- Links crankpin and piston pin in a 3.5 cc two-stroke that may reach 42,000 rpm. Pin centres are 29 mm apart.
- Datum: crankpin axis, middle of the rod. The crank web's face is at -2.2 mm and the rear cover at +2.3 mm along this axis.
- Bronze bushes line both ends: 6.4 mm outside at the crankpin, 5.2 mm at the piston pin, each 4 mm long. They are pressed in with 0.02 mm interference, and each has a 1 mm oil hole that faces the rod's nearer end.
- The crankpin circles at 8.35 mm radius in a chamber of 27 mm diameter.
- The piston's underside is 5 mm above its pin. The rod swings 16.7 degrees each way.
- Load at the piston pin: 1.3 kN push and about as much pull.
- Oil arrives only as mist in the fuel.
- 4,000 a year.

The rod reverses its load every turn and adds to it by its own mass, so I choose 7075-T6 aluminium, milled from bar with both eyes bored in one set-up.

It is 4 mm thick, which leaves 0.2 mm to the web and 0.3 mm to the cover. The big eye is 9.4 mm outside. It sweeps to 8.35 + 4.7 = 13.05 mm, 0.45 mm inside the chamber wall. The small eye is 8.2 mm outside and clears the piston's underside by 0.9 mm.

Both eyes keep 1.5 mm of wall round the bush. At the small eye that gives 1,300 N / (2 x 1.5 x 4 mm²) = 108 MPa. The big eye also pulls the rod itself: about 2.4 g with its bushes, at some 185,000 m/s² and 42,000 rpm, adds 0.44 kN. It sees 1,740 N / 12 mm² = 145 MPa and is the harder worked of the two. The shank is milled to 3 mm and narrows toward the piston. Its smallest section, about 13.4 mm², also pulls the small eye with its bush and the end of the shank: 0.8 g at some 208,000 m/s² adds 0.17 kN. It sees 1,470 N / 13.4 mm² = 110 MPa. R4 fillets lead its outline into the eyes. Its milled faces end in 0.5 mm steps, and the foot of each has an R3 corner, which a cutter with that corner radius leaves as it crosses the rod. A square corner can double the stress to about 220 MPa, and 7075-T6 bears only some 159 MPa for 5 x 10^8 reversals. R3 holds the rise to about 1.33 times, or 146 MPa.

The big eye's 145 MPa is only an average. The stress peaks at the bore, so how long the eye lasts is still open. Sample rods must run at 42,000 rpm and be checked there for cracks before the 4,000 are made.

A 1 mm hole through the outer end of each eye lets oil mist reach the bush.

CAD program (CadQuery, mm):

```python
"""Connecting rod."""

import cadquery as cq

ROD_LENGTH = 29
ROD_W, SHANK_W, SHANK = 4, 3, (5.5, 24.5)
STEP_R = 3  # corner at the foot of the shank's steps; a square one can double the stress
BIG_EYE, SMALL_EYE = (5, 6.4, 9.4, 0.35), (4, 5.2, 8.2, 0.1)  # pin, bush, outside, chamfer of the bush's bore (not cut here)
OIL_HOLE = 1

conrod = (
    cq.Workplane("XY", origin=(0, 0, -ROD_W / 2))
    .polyline([(0, -2.6), (ROD_LENGTH, -2.1), (ROD_LENGTH, 2.1), (0, 2.6)])
    .close()
    .extrude(ROD_W)
    .moveTo(0, 0)
    .circle(BIG_EYE[2] / 2)
    .extrude(ROD_W)
    .moveTo(ROD_LENGTH, 0)
    .circle(SMALL_EYE[2] / 2)
    .extrude(ROD_W)
    .edges("|Z")
    .edges(cq.selectors.BoxSelector((1, -5, -ROD_W), (ROD_LENGTH - 1, 5, ROD_W)))
    .fillet(4)
)

# Taller than the cut is deep, to have room for the corner radius
pocket = cq.Workplane("XY").box(SHANK[1] - SHANK[0], 12, 4 * STEP_R).edges("|Y").fillet(STEP_R)
for way in (-1, 1):
    conrod = conrod.cut(pocket.translate((sum(SHANK) / 2, 0, way * (SHANK_W / 2 + 2 * STEP_R))))

for x, eye, way in ((0, BIG_EYE, -1), (ROD_LENGTH, SMALL_EYE, 1)):
    bore = cq.Workplane("XY", origin=(x, 0, -ROD_W)).circle(eye[1] / 2).extrude(2 * ROD_W)
    oil_hole = cq.Workplane("YZ", origin=(x, 0, 0)).circle(OIL_HOLE / 2).extrude(5 * way)
    conrod = conrod.cut(bore).cut(oil_hole)

result = conrod
```
